- Job: take the drive from a hardened steel worm and pass it to a slow shaft through a key. Datum: the wheel's centre; mm.
- Worm: one right-hand thread, lead 17.954, pitch diameter 44.45, tip 57.5, root 34.5, 20° flanks. Its axis crosses at 90°, 107.95 away.
- Ratio 30:1. Backlash 0.15 to 0.5 at the pitch circle.
- Shaft: 57.2 seat, pressed; 12.7 square key, 50.8 long. A collar and a ring, 64 and 68 across, bear on the hub at ±28 along the shaft.
- The wheel enters the case through a 186 opening. Bearing hubs in the covers begin at ±43.
- Load: 260 N m either way, 3.0 kN at the teeth, sliding at 4.1 m/s in oil up to 95 °C.
- The shop has a five-axis mill, but no hobs for worm wheels.
- Needed: 1,500 a year.

Against hard steel at this sliding speed the teeth should be tin bronze, which beds in without seizing. I cast the whole wheel in CuSn12, with the rim on chills for a dense structure. An iron centre would save bronze but needs another joint.

The wheel is 182 mm across, so it passes the opening, and 30 mm wide at the rim. A 16 mm web joins the rim to an 86 mm hub, 56 mm long to meet the collar and the ring.

The rim is hollowed with 1.2 mm of room round the worm's root, so the teeth wrap the thread and touch along lines. Without a suitable hob, the 30 gaps are milled on five axes and polished. Each flank falls away by 0.06 mm at the wheel's sides, so contact stays in the middle and oil can enter. Backlash is 0.35 mm. One 8.6 mm thick tooth alone would see 3,033 / (8.6 × 30) = 12 MPa in shear.

The model, in build123d:

```python
"""Worm wheel."""

import math
from build123d import *

INCH = 25.4
CENTRES = 4.25 * INCH
TEETH, FLANK, BACKLASH, TIP_ROOM = 30, 20, 0.35, 1.2
CROWN = 0.06  # off each flank at the wheel's sides: the teeth bear in their middle, and oil can enter
WHEEL_PITCH_R = 6.75 * INCH / 2
WORM_PITCH_R = CENTRES - WHEEL_PITCH_R
LEAD = 2 * math.pi * WHEEL_PITCH_R / TEETH
WORM_D = 57.5
WORM_ROOT_D = 34.5
SWEPT_R = (WORM_D + TIP_ROOM) / 2
STOCK = 2.5  # on faces that are machined
POCKET_DRAFT = 3
BLEND_R = 5
LEAD_IN = 0.5
WHEEL_D, WHEEL_FACE = 182, 30
THROAT_R = WORM_ROOT_D / 2 + TIP_ROOM
WHEEL_RIM_R, WHEEL_WEB, WHEEL_HUB_D, WHEEL_HUB_L = 63, 16, 86, 56
WHEEL_BORE = 2.25 * INCH
KEY = INCH / 2
KEY_PLAY = 0.03
KEY_ROOM = 0.13


def tan(degrees):
    return math.tan(math.radians(degrees))


def key_seat(d, key):
    """From the axis to the middle of a square inch key, which lies half in the shaft at its sides."""
    return math.sqrt(d * d - key * key) / 2


def keyway_top(bore, key):
    """From the axis to the top of a hub's keyway (ANSI B17.1)."""
    return key_seat(bore, key) + key / 2 + KEY_ROOM


def outline(points):
    """A closed face in the active sketch; a point's third number rounds that corner."""
    with BuildSketch() as face:
        Polygon(*[p[:2] for p in points], align=None)
        for u, v, r in (p for p in points if len(p) == 3):
            fillet(face.vertices().sort_by_distance((u, v, 0))[0], r)
    return face.sketch


def turned(points):
    """The solid that a (radius, z) outline sweeps about Z."""
    with BuildPart() as body:
        with BuildSketch(Plane.XZ):
            add(outline(points))
        revolve(axis=Axis.Z)
    return body.part


def groove_width(r):
    return LEAD / 2 + 2 * (r - WORM_PITCH_R) * tan(FLANK)


def wheel_casting():
    """Hub, web and rim with their stock, parted in the middle."""
    bore, hub, rim, lean = WHEEL_BORE / 2 - STOCK, WHEEL_HUB_D / 2 + STOCK, WHEEL_D / 2 + STOCK, tan(POCKET_DRAFT)
    high, low, web = WHEEL_HUB_L / 2 + STOCK, WHEEL_FACE / 2 + STOCK, WHEEL_WEB / 2
    side = [(bore, high), (hub, high), (hub + (high - web) * lean, web, BLEND_R),
            (WHEEL_RIM_R, web, BLEND_R), (WHEEL_RIM_R + (low - web) * lean, low), (rim, low)]
    return turned([(bore - high * lean, 0), *side, (rim + low * lean, 0), *[(p[0], -p[1], *p[2:]) for p in reversed(side)]])


def wheel_side():
    """The turned (radius, z) of one side, from the hub's edge to the rim."""
    hub, rim, high, low = WHEEL_HUB_D / 2, WHEEL_D / 2, WHEEL_HUB_L / 2, WHEEL_FACE / 2
    return [(hub - 1, high), (hub, high - 1), (hub, low), (rim - 2, low), (rim, low - 2)]


def gap_edge(r, z, side):
    """The point at radius r and height z up to which the worm's thread sweeps as it turns the wheel."""
    reach = math.acos((CENTRES - math.sqrt(SWEPT_R ** 2 - z * z)) / r)
    angles = []
    for a in (reach * k / 50 for k in range(-50, 51)):
        depth = CENTRES - r * math.cos(a)
        thread = LEAD - groove_width(math.hypot(depth, z)) + BACKLASH + 2 * CROWN * (2 * z / WHEEL_FACE) ** 2
        flank = LEAD * math.atan2(z, depth) / (2 * math.pi) + side * thread / 2
        angles.append(a - (r * math.sin(a) - flank) / WHEEL_PITCH_R)
    angle = max(angles) if side > 0 else min(angles)
    return Vector(r * math.cos(angle), r * math.sin(angle), z)


def tooth_gap():
    """The gap beside the tooth on +X, lofted across the wheel."""
    sections = []
    for z in ((WHEEL_FACE / 2 + 1) * k / 4 for k in range(-4, 5)):
        low, over = CENTRES - math.sqrt(SWEPT_R ** 2 - z * z) + TIP_ROOM / 2, WHEEL_D / 2 + 1
        left, right = [[gap_edge(low + (over - low) * (k / 6) ** 1.3, z, side) for k in range(7)] for side in (1, -1)]
        root = (left[0] + right[0]) / 2 - Vector(1.5 * TIP_ROOM, 0, 0)
        with BuildLine() as gap:
            Spline(*reversed(left), root, *right)
            Line(right[-1], left[-1])
        sections.append(gap.wire())
    return Solid.make_loft(sections).rotate(Axis.Z, 180 / TEETH)


side = [(WHEEL_BORE / 2, WHEEL_HUB_L / 2 - LEAD_IN), (WHEEL_BORE / 2 + LEAD_IN, WHEEL_HUB_L / 2), *wheel_side()]
with BuildPart() as wheel:
    add(wheel_casting())
    add(turned(side + [(r, -z) for r, z in reversed(side)]), mode=Mode.INTERSECT)
    Torus(CENTRES, THROAT_R, mode=Mode.SUBTRACT)  # the rim is hollowed round the worm
    with PolarLocations(0, TEETH):  # milled on five axes, as the shop's hob cuts no hollow teeth
        add(tooth_gap(), mode=Mode.SUBTRACT)
    Box(keyway_top(WHEEL_BORE, KEY), KEY + KEY_PLAY, WHEEL_HUB_L, align=(Align.MIN, Align.CENTER, Align.CENTER), mode=Mode.SUBTRACT)

result = wheel.part
```
